Small lamps under the arms of a toy quadcopter show the pilot which end is the front. Each needs a cover that lets light out and keeps grit in the grass from getting in. Datum: the seat inside the arm, outward being down.

- Opening in the seat: 12.8 x 4.6 mm, corner radius 1.6. The arm's outer skin is about 2.5 mm below the seat.
- The seat round the opening is about 16.4 x 6.8 mm.
- It is fitted from inside and must not be pushed out through the opening.
- It carries the lamp's board: 0.8 mm thick, 6 mm wide, with two 1.7 mm holes 13.6 mm apart and the lamp between them, facing down.
- No sharp edge outside.
- 200,000 a year.

Clear ABS passes the light and glues well, and a polished injection mould gives it a clear face.

The window is 12.6 x 4.4 mm, with 0.1 mm of gap all round. It reaches 2.7 mm down, so it stands barely proud of the arm's skin, and its outer edge is rounded by 1.1 mm.

A flange of 16.6 x 6.6 mm, 1.2 mm thick, rests on the seat. It is larger than the opening, so the cover can't fall out even if the glue lets go, and it gives the glue a ledge that closes the gap to grit.

Inside, a pocket of 10.6 x 2.4 mm leaves 1 mm of wall and makes room for the lamp. Two pegs of 1.4 mm, 13.6 mm apart, enter the board's holes with 0.3 mm of play. They stand 0.5 mm above the board, where a drop of glue holds it.

The model, in CadQuery:

```python
"""Light cover."""

import cadquery as cq

DRAFT = 1.0
LIGHT_L = 12.6
LIGHT_W = 4.4
LIGHT_DEPTH = 2.7
LIGHT_WALL = 1.0
LIGHT_FLANGE_L, LIGHT_FLANGE_W, LIGHT_FLANGE_T, LIGHT_PEG_D, LIGHT_PEG_X = 16.6, 6.6, 1.2, 1.4, 6.8
LIGHT_BOARD_T = 0.8


def rounded(length, width, corner):
    """A rectangle with rounded corners."""
    return cq.Sketch().rect(length, width).vertices().fillet(corner)


cover = (
    cq.Workplane("XY")
    .placeSketch(rounded(LIGHT_L, LIGHT_W, 1.5))
    .extrude(-LIGHT_DEPTH)
    .faces("<Z")
    .edges()
    .fillet(1.1)
)
flange = (
    cq.Workplane("XY")
    .placeSketch(rounded(LIGHT_FLANGE_L, LIGHT_FLANGE_W, 1.5))
    .extrude(LIGHT_FLANGE_T)
)
pocket = (
    cq.Workplane("XY", origin=(0, 0, LIGHT_FLANGE_T))
    .placeSketch(rounded(LIGHT_L - 2 * LIGHT_WALL, LIGHT_W - 2 * LIGHT_WALL, 0.7))
    .extrude(-(LIGHT_FLANGE_T + LIGHT_DEPTH - LIGHT_WALL), taper=DRAFT)
)
pegs = (
    cq.Workplane("XY", origin=(0, 0, LIGHT_FLANGE_T))
    .pushPoints([(LIGHT_PEG_X, 0), (-LIGHT_PEG_X, 0)])
    .circle(LIGHT_PEG_D / 2)
    .extrude(LIGHT_BOARD_T + 0.5)
    .faces(">Z")
    .edges()
    .chamfer(0.2)
)

result = cover.union(flange).cut(pocket).union(pegs)
```
